- Closes the foot of a hand-held emergency-stop box, and holds the lead that comes out there.
- The box is a round tube, 42 outside and 38 inside. Datum: its axis and its open end.
- Two screw bosses, 5.6 across, stand inside it, flush with the end, 17 either side of the axis. They take 2.2 mm screws.
- The lead passes through a bought snap-in bushing on the axis. It needs a 10 mm hole with two flats 9 apart, in a wall 2 thick, and must not turn.
- A helper may jerk the lead with 50 N.
- The box is gripped in the palm, so no edge may stand out past its side.
- Indoor use; 50 a year.

The bushing asks for a 2 mm wall, so the lid is a flat disc of that thickness, 42 mm across to lie flush with the tube. The question is whether 2 mm stands the jerk. Taken as a beam between the screws, 34 mm apart, 50 N gives 425 N·mm. Across the hole 32 mm of width remain, or 21 mm³, so the stress is 20 MPa. PA12 carries that.

At fifty a year it is laser-sintered, and painted yellow as the background of a stop button should be.

A lip 2 mm high locates it in the tube with 0.25 mm of play all round, so the screws needn't centre it. The lip is cut away over a width of 6.1 mm at each boss. The hole's flats are formed with it, and keep the bushing from turning. Two plain 2.6 mm holes pass the screws.

The model, in CadQuery:

```python
"""Stop box lid."""

import cadquery as cq

WALL = 2
PRINT_GAP = 0.25
COVER_BOSS_D = 5.6
SMALL_CLEAR = 2.6
STOP_BOX_D = 42
STOP_SCREW_R = 17
GRIP_HOLE = 10
GRIP_FLATS = 9

STOP_SCREWS = [(0, STOP_SCREW_R), (0, -STOP_SCREW_R)]

# lip that locates it, clear of the screws' bosses
lip = (
    cq.Workplane("XY")
    .circle(STOP_BOX_D / 2 - WALL - PRINT_GAP)
    .circle(STOP_BOX_D / 2 - 2 * WALL)
    .extrude(WALL)
    .cut(
        cq.Workplane("XY")
        .rect(COVER_BOSS_D + 2 * PRINT_GAP, STOP_BOX_D)
        .extrude(WALL)
    )
)

grip = (
    cq.Workplane("XY")
    .circle(GRIP_HOLE / 2)
    .extrude(-WALL)
    .intersect(cq.Workplane("XY").rect(2 * GRIP_HOLE, GRIP_FLATS).extrude(-WALL))
)

lid = (
    cq.Workplane("XY")
    .circle(STOP_BOX_D / 2)
    .extrude(-WALL)
    .union(lip)
    .cut(grip)
    .pushPoints(STOP_SCREWS)
    .hole(SMALL_CLEAR)
)

result = lid
```
